This cover closes a servo's gear room and hangs the servo in its frame. Datum: centre of its rim, x toward the output, z up.

- Body below: 40.5 × 20, with locating lips 38.0 × 17.5 outside, 2 high. Four 2 mm thread-forming screws rise 7.2 at (±18, ±7.75).
- Frame: face at z 1, cut-out 41 × 20.5, four 4.4 fixings on 49 × 10, open to the ends by 2.5.
- Output, x 10.25: ball bearing 6 × 10 × 2.5, underside z 9.3, up to 165 N. Its gear is 17.1 across, up to z 7.0. Its shaft, 5.9 across at the spline, passes out through the cover, up to z 17.3.
- Pin bushes 3.6 × 1.4, lower faces z 9.25, at x −1.15 and −10.15; up to 145 N.
- A 15.1 wheel turns at x −1.15, up to z 9.1.
- Gear 2 turns at x −10.15: its wheel, 15.4 across, up to z 2.9; its drum, 9.6 across, up to z 7.0; its pinion, 4.1 across, up to the bush.
- A 2 mm pin, 6.1 from the output axis, top z 8.7, points to +x at mid travel. Stop it at ±97 degrees against 200 N.
- Label: 10.6 × 15.5 × 0.2.

Yearly need: 200,000.

Bearing, bushes, stops and ears all belong to one moulding, in PBT-GF30 for stiffness. The outside is widest at the ears' underside and drafts away both ways, so a two-plate mould can part there.

The ceiling is at z 8.0 near the ends and 9.9 under a raised hump, which clears the 15.1 wheel. The bush pockets reach z 10.65. The hump's top at 11.1 would leave only 0.45 over them, so a pad and a small lobe rise to 11.6. That leaves 0.95, or 0.75 under the label's recess.

The bearing is a light push fit, 0.02 on the diameter, so that its balls are not pinched, and a relief keeps the cover off its inner ring. Two shoulders start 5.2 from the centre line and come down to z 7.2, so they overlap the stop pin by 1.5. They end 8.8 from the centre line, which still roots them in the side walls, whose inside is at 8.72 there. The hump's side is at 8.81: run out to 9.0, an outer corner of each would come through it and stand 0.19 proud, between z 9.2 and 9.9. The ears are 2.4 thick with a tapered rib. Pilot holes of 1.6 are 7.9 deep, beyond the screws' ends.

The part in build123d (millimetres):

```python
"""Gear cover."""

import math
from build123d import *

CASE_L, CASE_W, CASE_R = 40.5, 20, 1
EDGE_R = 0.2
CORNER_R = 0.35
SEAM_BREAK = 0.1  # on the rims' outer edges: each seam shows as a fine line
ROOT_R, ROOM_CORNER_R = 0.3, 0.6  # inside corners
WALL, HUMP_WALL = 1.2, 1.05
DRAFT = 0.6
LOW_DRAFT = 1.5
FIT = 0.05  # play a side where mouldings locate each other
LEAD_IN = 0.3
SCREW_X, SCREW_Y = 18, 7.75
SCREW_HOLE_D, PILOT_D, PILOT_DEPTH = 2.2, 1.6, 7.9
COVER_POST_R = 2
MESH_1 = (0.3, 10, 50, 0.4)  # motor to gear 1; 0.3 is the finest hob
MESH_4 = (0.4, 16, 41, 0.15)  # gear 3 to output


def centres(mesh):
    return mesh[0] * (mesh[1] + mesh[2]) / 2


OUTPUT_X = CASE_L / 2 - 10
CENTRE_X = OUTPUT_X - centres(MESH_4)
MOTOR_X = CENTRE_X - centres(MESH_1)  # the outer pin stands in line with the motor
STOP_ANGLE = 97
EAR_SPAN, EAR_W, EAR_R, EAR_Z, EAR_T = 54.2, 18.5, 1.8, 1, 2.4
EAR_HOLE_D, EAR_PITCH_X, EAR_PITCH_Y, EAR_SLOT_W = 4.4, 49, 10, 2.5  # standard servo mounting, 49 x 10
RIB_W, RIB_H = 1.1, 1.7
REBATE, REBATE_Z, SHOULDER_Z = 0.4, 8.7, 9.2
HUMP_W, HUMP_Z, SWELL_D, ARC_R = 17.7, 11.1, 19.7, 6.3
PAD_X0, PAD_X1, PAD_Z, LOBE_D = -14.2, -1.3, 11.6, 4.3
LABEL_L, LABEL_W, LABEL_R, LABEL_T, LABEL_GAP = 10.6, 15.5, 0.3, 0.2, 0.15
LABEL_X = (PAD_X0 + PAD_X1) / 2
BOSS_D, BOSS_Z, CROWN_D, CROWN_Z, SHAFT_HOLE_D = 13.3, 12.5, 10.9, 13.2, 6.3
SWELL_ROOM_D = 16.6
STOP_BLOCK_L, STOP_BLOCK_Y, STOP_BLOCK_Z = 2.6, 5.2, 7.2
THRUST_GAP, END_PLAY = 0.05, 0.25  # under each gear, and in all on each pin
BUSH_D = 3.6
BUSH_L = 1.4
BUSH_PROUD, BUSH_WALL = 0.1, 1  # the bushes stand out of their bosses
BUSH_TAPER, BUSH_TAPER_L, BUSH_MOUTH = 0.1, 0.2, 0.1  # lead-ins on the bush's foot and at its pocket's mouth
BUSH_PRESS = 0.03  # interference on the diameter, under a knurl
COVER_PRESS = 0.02
WHEEL_1_Z, WHEEL_1_T, PINION_1_L = 0.35, 0.8, 1.95
PINION_3_L, WHEEL_3_T, PINION_3_PROUD = 4.05, 1.7, 0.2
PINION_3_Z = WHEEL_1_Z + WHEEL_1_T + PINION_1_L + THRUST_GAP
WHEEL_3_Z = PINION_3_Z + PINION_3_L
SPIGOT_3_L = WHEEL_3_T + PINION_3_PROUD
COVER_BUSH_Z = WHEEL_3_Z + SPIGOT_3_L + END_PLAY - 2 * THRUST_GAP
OUTPUT_Z, OUTPUT_PLAY = 1.6, 0.2  # the output gear's underside above the rim, and its end play
LOWER_BEARING = UPPER_BEARING = (6, 10, 2.5)  # MR106: bore, outside, width; it bears 218 N at rest and carries 165 at stall
BEARING_RELIEF = 0.2  # in the cover, over the inner ring
COLLAR_Z = 7.5
STOP_PIN_D = 2
STOP_PIN_R = 6.1
UPPER_BEARING_Z = OUTPUT_Z + COLLAR_Z + OUTPUT_PLAY
CORNERS = [(sx * SCREW_X, sy * SCREW_Y) for sx in (-1, 1) for sy in (-1, 1)]


def level(z):
    return Plane.XY.offset(z)


def lean(height, angle=DRAFT):
    return height * math.tan(math.radians(angle))


def sharp_corners(sketch):
    def kink(vertex):
        ways = [edge.tangent_at(vertex.center()) for edge in sketch.edges() if edge.distance_to(vertex) < 1e-5]
        return len(ways) == 2 and ways[0].cross(ways[1]).length > 0.05

    return sketch.vertices().filter_by(kink)


def turned(*points):
    """A solid of revolution about z from its half section, given as (diameter, z)."""
    with BuildPart() as body:
        with BuildSketch(Plane.XZ):
            Polygon(*[(d / 2, z) for d, z in points], align=None)
        revolve(axis=Axis.Z)
    return body.part


def peg(d, start, end, angle=DRAFT):
    """A round boss or core pin, d across at its root, that narrows from start to end."""
    return turned((0, start), (d, start), (d - 2 * lean(abs(end - start), angle), end), (0, end))


def drafted(sketch, height, angle=DRAFT):
    """A level sketch extruded upward, or downward by a negative height, narrowing as it goes."""
    way = (0, 0, math.copysign(1, height))
    with BuildPart() as prism:
        extrude(sketch, abs(height), dir=way)
    root = Plane((0, 0, sketch.faces()[0].center().Z), z_dir=way)
    return Part([solid.draft([face for face in solid.faces() if abs(face.normal_at().Z) < 0.5], root, angle) for solid in prism.solids()])


def raised(sketch, height, angle=LOW_DRAFT, r=EDGE_R):
    """A drafted step or hollow, with the edge at its far end rounded."""
    with BuildPart() as step:
        add(drafted(sketch, height, angle))
        fillet(step.faces().sort_by(Axis.Z)[-1 if height > 0 else 0].edges(), r)
    return step.part


def case_outline(z, inset=0):
    with BuildSketch(level(z)) as outline:
        RectangleRounded(CASE_L - 2 * inset, CASE_W - 2 * inset, CASE_R - inset)
    return outline.sketch


def corner_outline(r, z=0):
    """The four corners of the case, each rounded with r about its screw and running out past the walls."""
    with BuildSketch(level(z)) as outline:
        with GridLocations(2 * (SCREW_X + r), 2 * (SCREW_Y + r), 2, 2):
            RectangleRounded(4 * r, 4 * r, r)
    return outline.sketch


def room_outline(post_r, z=0, inset=0):
    """The inside of the case walls, less the four corner posts."""
    with BuildSketch(level(z)) as outline:
        Rectangle(CASE_L - 2 * (WALL + inset), CASE_W - 2 * (WALL + inset))
        add(corner_outline(post_r), mode=Mode.SUBTRACT)
        fillet([v for v in outline.vertices() if abs(v.X) > SCREW_X + FIT or abs(v.Y) > SCREW_Y + FIT], ROOM_CORNER_R)
    return outline.sketch


def bush_pocket(d, length, mouth, way):
    """The pocket of a bush, sunk downward (way -1) or upward (1) from its mouth; it follows the bush's tapered foot."""
    seat, floor = d - BUSH_PRESS, mouth + way * (length - BUSH_PROUD)
    return turned((0, mouth), (seat + 2 * BUSH_MOUTH, mouth), (seat, mouth + way * BUSH_MOUTH), (seat, floor - way * BUSH_TAPER_L),
                  (d - 2 * BUSH_TAPER, floor), (0, floor))


def case_wall(z, height):
    """The outside of the case from its widest level z, drafted, with the edge at its far end broken for a seam."""
    with BuildPart() as wall:
        add(drafted(case_outline(z), height))
        chamfer(wall.faces().sort_by(Axis.Z)[-1 if height > 0 else 0].edges(), SEAM_BREAK)
    return wall.part


def hump_outline(inset, z, swell_d=SWELL_D):
    """The raised part of the cover: the swelling over the output gear, the straight run and the arc over gear 2."""
    with BuildSketch(level(z)) as outline:
        with Locations((PAD_X0 + inset, 0)):
            Rectangle(OUTPUT_X - PAD_X0 - inset, HUMP_W - 2 * inset, align=(Align.MIN, Align.CENTER))
        with Locations((OUTPUT_X, 0)):
            Circle(swell_d / 2)
        with Locations((MOTOR_X, 0)):
            Circle(ARC_R - inset)
        fillet(sharp_corners(outline.sketch_local), CORNER_R)
    return outline.sketch


def ear(side):
    """A mounting ear with its two slotted holes and its rib, at the end side * x."""
    root = CASE_L / 2 - WALL / 2
    with BuildPart() as lug:
        with BuildSketch(level(EAR_Z)) as outline:
            with Locations((side * (root + EAR_SPAN / 2) / 2, 0)):
                Rectangle(EAR_SPAN / 2 - root, EAR_W)
            fillet(outline.vertices().group_by(Axis.X)[-1 if side > 0 else 0], EAR_R)
            with Locations(*[(side * EAR_PITCH_X / 2, y * EAR_PITCH_Y / 2) for y in (-1, 1)]):
                Circle(EAR_HOLE_D / 2, mode=Mode.SUBTRACT)
            with Locations(*[(side * EAR_SPAN / 2, y * EAR_PITCH_Y / 2) for y in (-1, 1)]):
                Rectangle(EAR_SPAN - EAR_PITCH_X, EAR_SLOT_W, mode=Mode.SUBTRACT)
        add(raised(outline.sketch, EAR_T, DRAFT))
        top = EAR_Z + EAR_T
        with BuildSketch(Plane.XZ) as rib:
            toe = side * (EAR_SPAN / 2 - 2 * EDGE_R)
            Polygon(*[(side * root, top), (toe, top), (side * root, top + RIB_H)][::side], align=None)
        with BuildPart():
            web = extrude(rib.sketch, RIB_W / 2, both=True)
            fillet(web.edges().sort_by(SortBy.LENGTH)[-2:], EDGE_R)
    return lug.part


ceiling, low_ceiling = HUMP_Z - WALL, SHOULDER_Z - WALL
_, bearing_d, bearing_h = UPPER_BEARING
with BuildPart() as cover:
    # walls, widest at the ears' underside, and the rebated shoulder
    add(raised(case_outline(EAR_Z), REBATE_Z - EAR_Z, DRAFT))
    add(case_wall(EAR_Z, -EAR_Z))
    add(raised(case_outline(REBATE_Z, REBATE), SHOULDER_Z - REBATE_Z))
    add([ear(-1), ear(1)])
    # hump, label pad with the lobe over the centre pin, stepped boss
    foot = REBATE_Z - 2 * EDGE_R
    add(raised(hump_outline(0, foot), HUMP_Z - foot))
    with BuildSketch(level(foot)) as pad:
        with Locations((LABEL_X, 0)):
            Rectangle(PAD_X1 - PAD_X0, HUMP_W)
        with Locations((CENTRE_X, 0)):
            Circle(LOBE_D / 2)
        fillet(sharp_corners(pad.sketch_local), CORNER_R)
    add(raised(pad.sketch, PAD_Z - foot))
    for d, z0, z1 in ((BOSS_D, HUMP_Z, BOSS_Z), (CROWN_D, BOSS_Z, CROWN_Z)):
        with BuildSketch(level(z0)) as ring:
            with Locations((OUTPUT_X, 0)):
                Circle(d / 2)
        add(raised(ring.sketch, z1 - z0))
    with BuildSketch(level(PAD_Z)) as recess:
        with Locations((LABEL_X, 0)):
            RectangleRounded(LABEL_L + 2 * LABEL_GAP, LABEL_W + 2 * LABEL_GAP, LABEL_R)
    extrude(recess.sketch, -LABEL_T, mode=Mode.SUBTRACT)
    # the gear room
    add(raised(room_outline(COVER_POST_R), low_ceiling, DRAFT, ROOT_R), mode=Mode.SUBTRACT)
    add(raised(hump_outline(HUMP_WALL, low_ceiling, SWELL_ROOM_D), ceiling - low_ceiling), mode=Mode.SUBTRACT)
    # two shoulders for the stop pin; they end in the side walls, just inside the hump's outer face
    reach = STOP_PIN_R * math.cos(math.radians(STOP_ANGLE)) - STOP_PIN_D / 2
    with BuildSketch(level(ceiling)) as stops:
        for side, align in ((1, Align.MIN), (-1, Align.MAX)):
            with Locations((OUTPUT_X + reach, side * STOP_BLOCK_Y)):
                Rectangle(STOP_BLOCK_L, CASE_W / 2 - WALL - STOP_BLOCK_Y, align=(Align.MAX, align))
    add(drafted(stops.sketch, STOP_BLOCK_Z - ceiling))
    # seat of the upper bearing, which bears on the outer ring only
    seat, floor, clear = bearing_d - COVER_PRESS, UPPER_BEARING_Z + bearing_h, bearing_d - WALL
    with Locations((OUTPUT_X, 0)):
        add(peg(bearing_d + 2 * WALL, ceiling, UPPER_BEARING_Z, LOW_DRAFT))
        add(turned((0, UPPER_BEARING_Z), (seat + 2 * LEAD_IN, UPPER_BEARING_Z), (seat, UPPER_BEARING_Z + LEAD_IN), (seat, floor),
                   (clear, floor), (clear - 2 * BEARING_RELIEF, floor + BEARING_RELIEF), (SHAFT_HOLE_D, floor + BEARING_RELIEF),
                   (SHAFT_HOLE_D, CROWN_Z), (0, CROWN_Z)), mode=Mode.SUBTRACT)
    # pockets of the two pin bushes
    mouth = COVER_BUSH_Z + BUSH_PROUD
    with Locations((CENTRE_X, 0), (MOTOR_X, 0)):
        add(peg(BUSH_D + 2 * BUSH_WALL, ceiling, mouth, LOW_DRAFT))
        add(bush_pocket(BUSH_D, BUSH_L, mouth, 1), mode=Mode.SUBTRACT)
    # pilot holes of the case screws
    with Locations(*CORNERS):
        add(turned((0, 0), (SCREW_HOLE_D, 0), (PILOT_D, 2 * LEAD_IN), (PILOT_D - 2 * lean(PILOT_DEPTH), PILOT_DEPTH), (0, PILOT_DEPTH)), mode=Mode.SUBTRACT)

result = cover.part
```
